- Job: joins the two side rails of a quadcopter's body at the nose and leads wires and cooling air into the front arms.
- Datum: x = 0 at the body's middle, y = 0 at mid-length with the nose toward −y, z = 0 at the rails' underside.
- Rails: inner faces at x = ±74, 38 mm high. Their front edge runs through (y, z) = (−142, 38), (−159, 20), (−147, 0). M3 screws come through them at (−141, 6), (−113, 6) and (−138, 32).
- Each rail has a 30 × 16 mm duct centred on (−131, 19).
- A deck lies on top, a belly plate below. M3 screws from below at (±45, −127) hold the plate and a camera housing.
- Three 3.2 mm leads and one of 2.6 mm for each arm enter from the rear, with slack.
- Load: 12.6 N·m of bending between the rails at full thrust.
- Rain outside; 120 a year.

The beam must be stiff in bending yet open for wires, so it is a hollow five-sided tube, 148 mm long, that follows the rails' front edge.

At 120 a year a mould doesn't pay. Sintered PA12 gives tube and inner bosses in one piece, and the powder leaves through the open ends.

The wall is 1.8 mm. Bending puts 12.6 N·m / 36.2 mm = 348 N into roof and floor; over the roof's 35 × 1.8 mm that is 5.5 MPa.

Three 10 mm bosses at each end hold heat-set M3 inserts. The two low ones take most of the pull: 12.6 N·m / (2 × 32 mm) = 197 N each, which a pull-out test must confirm. Two more bosses in the floor take the screws from below.

The rear wall has three windows, 24 mm high, with 4 mm posts between them. The leads enter there, and their slack lies inside the tube. Both ends stay open to the rails' ducts.

The model, in CadQuery:

```python
"""Cross beam."""

import cadquery as cq

INSERT_L = 4  # heat-set inserts, in holes of d + 1
RAIL_IN = 74
RAIL_H = 38
BEAM_BACK, BEAM_NOSE, BEAM_CREASE = 107, 159, 20
BEAM_FACE = [(-142, RAIL_H), (-BEAM_NOSE, BEAM_CREASE), (-147, 0)]  # y, z: the rails' front edge, which the beam follows
BEAM_WALL = 1.8
BEAM_SCREWS = [(-141, 6), (-113, 6), (-138, 32)]
BEAM_FLOOR_SCREW = (45, -127)
BEAM_WINDOWS = [(-38.5, 49), (0, 20), (38.5, 49)]  # for the wires and the air: x and width
DUCT = (-131, 19)


def pegs(plane, places, d, depth):
    """Cylinders of diameter d on the plane, depth long along its normal."""
    return cq.Workplane(plane).pushPoints(places).circle(d / 2).extrude(depth)


def insert_holes(plane, places, d, depth=INSERT_L + 2):
    return pegs(plane, places, d + 1, depth)


section = [(-BEAM_BACK, 0), (-BEAM_BACK, RAIL_H), *BEAM_FACE]
ends = [cq.Plane(origin=(s * RAIL_IN, 0, 0), xDir=(0, 1, 0), normal=(1, 0, 0)) for s in (1, -1)]
floor = [(s * BEAM_FLOOR_SCREW[0], BEAM_FLOOR_SCREW[1]) for s in (1, -1)]

beam = cq.Workplane("YZ").polyline(section).close().extrude(RAIL_IN, both=True)
beam = beam.cut(
    cq.Workplane("YZ").polyline(section).close().offset2D(-BEAM_WALL, "intersection").extrude(RAIL_IN, both=True)
)

for end, inward in zip(ends, (-1, 1)):
    beam = beam.union(pegs(end, BEAM_SCREWS, 10, inward * 9))
beam = beam.union(pegs(cq.Plane.XY(), floor, 9, 8))

for x, wide in BEAM_WINDOWS:
    window = (
        cq.Workplane("XZ", origin=(x, -BEAM_BACK, DUCT[1]))
        .rect(wide, 24)
        .extrude(BEAM_WALL)
        .edges("|Y")
        .fillet(6)
    )
    beam = beam.cut(window)

for end, inward in zip(ends, (-1, 1)):
    beam = beam.cut(insert_holes(end, BEAM_SCREWS, 3, inward * (INSERT_L + 2)))
beam = beam.cut(insert_holes(cq.Plane.XY(), floor, 3))

result = beam
```
